A window cleaning robot carries 20 ml of water in a two-piece tank. This is the piece on the glass side, which also holds the atomiser. Datum: the glass under the robot's middle; x across, y up, z off the glass, in mm.

- Lid: clear PC. It joins on a plane through z=81 at y=−51, falling 9.5° towards the lower end. Its outline is x=0.5 to 38, y=−133 to −51, without the corner x<11, y<−110. The corner at x=38, y=−133 is rounded to R24, from x=27 to y=−128. The joint must be watertight.
- Shell pocket: its bed lies 4 under that plane. Only at x>11, y<−115 does it go down to z=46.
- Atomiser: a 16 mm disc in a soft ring, 18.3 across and 2.8 thick, its outer face centred at (22.4, −128.6, 57). It sprays downwards, 25° towards the glass. A cap, 21.6 across and welded on, presses the ring to 2.4 with a spigot 18.3 across and 0.4 long.
- One 2.9 mm screw along z at (6.5, −105).
- The user should see the level.
- 50,000 a year.

Water has to reach the disc until the tank is nearly empty, so the tub is a shallow tray that drops into a sump at its lower end, with the disc in the sump's end wall.

The level shows through the clear lid, since the shell's pocket hides the tub's floor and sides. The tub is of smoked PC, which can be welded to a lid of the same plastic. Side walls are 2.2 mm. The end wall is 3.6 mm, because the disc's seat is sunk 2.4 mm into it and still needs a 1.2 mm ledge behind the ring. A round boss keeps a full wall about the seat where the corner is cut back, and a notch lets the disc's wires out on the glass side.

The end wall leans 25° with the spray. The tub therefore lies tilted in its mould, so that the slide for the seat moves square to the pull. The screw hole follows the tilted pull too, and is a short slot so that the screw still passes straight. Low ridges on the long walls locate the lid for welding.

The part in CadQuery (millimetres):

```python
"""Tank tub."""

import math
import cadquery as cq

HEIGHT = 90
FINE_DRAFT = 0.6
CLEAR_D = 3.2
TANK_X, TANK_Y, TANK_NOTCH = (0.5, 38), (-133.4, -51), (11, -110)
TANK_WALL = 2.1
TANK_SEAM_Z, TANK_SLOPE, TANK_SHALLOW = 81, 9.5, 4
SUMP_Y, SUMP_Z = (-111, -115), 46.4
TANK_SCREW = (6.5, -105)
NOZZLE_X, NOZZLE_Z, NOZZLE_TILT, NOZZLE_WALL = 22.4, 57, 25, 3.6
NOZZLE_D = 18.4
NOZZLE_BORE = 13
NOZZLE_DEPTH = 2.4
NOZZLE_BOSS_D = 21.6
NOZZLE_BOSS_H = 0.4
LEAD_NOTCH = (2.4, 1)


def turned(*points):
    """A body of revolution about z, from the (r, z) corners of its section."""
    return cq.Workplane("XZ").polyline(points).close().revolve(360, (0, 0, 0), (0, 1, 0))


def peg(d, z0, z1, draft=FINE_DRAFT):
    """A round boss, d across at z0 and narrowing towards z1."""
    tip = d / 2 - (z1 - z0) * math.tan(math.radians(draft))
    return cq.Solid.makeCone(d / 2, tip, z1 - z0, cq.Vector(0, 0, z0), cq.Vector(0, 0, 1))


def across(points, x0=-80, x1=80):
    """A prism along x, from the (y, z) corners of its section."""
    return cq.Workplane("YZ", origin=(x0, 0, 0)).polyline(points).close().extrude(x1 - x0)


def tank_seam(y):
    return TANK_SEAM_Z + (y - TANK_Y[1]) * math.tan(math.radians(TANK_SLOPE))


def under_seam():
    return across([(-200, tank_seam(-200)), (20, tank_seam(20)), (20, -20), (-200, -20)])


def over_tank_floor(drop=0.0):
    """All that lies over the tank's shallow floor and its sump, lowered by drop."""
    top, foot = (y + drop for y in SUMP_Y)
    return across([(-30, tank_seam(-30) - TANK_SHALLOW - drop), (top, tank_seam(top) - TANK_SHALLOW - drop),
                   (foot, SUMP_Z - drop), (-150, SUMP_Z - drop), (-150, 110), (-30, 110)])


TILT = math.radians(NOZZLE_TILT)
NOZZLE_Y = TANK_Y[0] + (tank_seam(TANK_Y[0]) - NOZZLE_Z) * math.tan(TILT)
NOZZLE = cq.Plane((NOZZLE_X, NOZZLE_Y, NOZZLE_Z), (1, 0, 0), (0, -math.cos(TILT), -math.sin(TILT)))
TUB = cq.Plane((0, NOZZLE_Y, NOZZLE_Z), (1, 0, 0), (0, -math.sin(TILT), math.cos(TILT)))


def tank_tongues():
    """The ridges on the tub's long walls that locate the lid for welding."""
    ridges = []
    for x0, x1, a in ((TANK_X[0] + 1.25, TANK_X[0] + TANK_WALL + 0.1, TANK_SCREW[1] + 9),
                      (TANK_X[1] - TANK_WALL - 0.1, TANK_X[1] - 1.25, TANK_Y[0] + 12)):
        b = TANK_Y[1] - 5
        ridges.append(across([(a, tank_seam(a) - 0.4), (b, tank_seam(b) - 0.4), (b - 1.2, tank_seam(b - 1.2) + 1),
                              (a + 0.6, tank_seam(a + 0.6) + 1)], x0, x1))
    return ridges


def in_tub(x, y):
    """A point of the seam, in the frame along which the tub leaves its mould."""
    return TUB.toLocalCoords(cq.Vector(x, y, tank_seam(y)))


def tub_body(wall, end, step):
    (x0, x1), notch = TANK_X, TANK_NOTCH[0] + wall
    outline = (
        cq.Sketch()
        .polygon([(notch, end), (29.5, end), (x1 - wall, 5.4 + end - wall / 2), (x1 - wall, 100),
                  (x0 + wall, 100), (x0 + wall, step), (notch, step), (notch, end)])
        .vertices(cq.selectors.NearestToPointSelector((notch, step, 0)))
        .fillet(4)
        .reset()
        .vertices(cq.selectors.BoxSelector((-1, -1, -1), (50, 15, 1))
                  + cq.selectors.NearestToPointSelector((x0 + wall, step, 0)))
        .fillet(1.5)
        .reset()
    )
    # full size at z = 14, narrowing down to z = -25
    core = (
        cq.Workplane("XY")
        .placeSketch(outline)
        .extrude(14 + 25, taper=FINE_DRAFT)
        .mirror("XY")
        .translate((0, 0, 14))
    )
    y0, y1 = -150, TANK_Y[1] - wall
    back = (
        cq.Workplane("XY", origin=((x0 + x1) / 2, (y0 + y1) / 2, 40))
        .rect(x1 - x0 + 1 - 2 * wall, y1 - y0)
        .extrude(HEIGHT - 40)
        .edges("|Z")
        .fillet(3.5 - wall)
    )
    return cq.Workplane(obj=core.val().moved(TUB.location)).intersect(back).intersect(over_tank_floor(-wall))


def tub_outside():
    """The tub as one solid; its round boss gives the nozzle's seat a full wall where the corner is cut back."""
    boss = peg(NOZZLE_BOSS_D + 0.1, -NOZZLE_WALL + 0.3, NOZZLE_BOSS_H).moved(NOZZLE.location)
    return tub_body(0, 0, in_tub(*TANK_NOTCH).y).union(cq.Workplane(obj=boss)).intersect(under_seam())


def lead_notch():
    """The way out for the spray disc's two wires, on the side of the glass."""
    width, height = LEAD_NOTCH
    y0, y1 = -NOZZLE_BOSS_D, -NOZZLE_BORE / 2 + 1
    return cq.Workplane(NOZZLE).center(0, (y0 + y1) / 2).rect(width, y1 - y0).extrude(height)


screw, r = in_tub(*TANK_SCREW), NOZZLE_D / 2
seat = turned((0, NOZZLE_BOSS_H), (r + 0.3, NOZZLE_BOSS_H), (r, NOZZLE_BOSS_H - 0.3), (r, -NOZZLE_DEPTH),
              (NOZZLE_BORE / 2, -NOZZLE_DEPTH), (NOZZLE_BORE / 2, -NOZZLE_WALL - 0.4), (0, -NOZZLE_WALL - 0.4))
screw_slot = (
    cq.Workplane(TUB)
    .workplane(offset=screw.z - 7)
    .center(screw.x, screw.y - 1.7 / 2)
    .slot2D(1.7 + CLEAR_D, CLEAR_D, 90)
    .extrude(9)
)

tub = tub_outside().cut(tub_body(TANK_WALL + 0.1, NOZZLE_WALL, screw.y + 5.4))
for ridge in tank_tongues():
    tub = tub.union(ridge)
tub = (
    tub.cut(cq.Workplane(obj=seat.val().moved(NOZZLE.location)))
    .cut(lead_notch())
    .cut(screw_slot)
)

result = tub
```
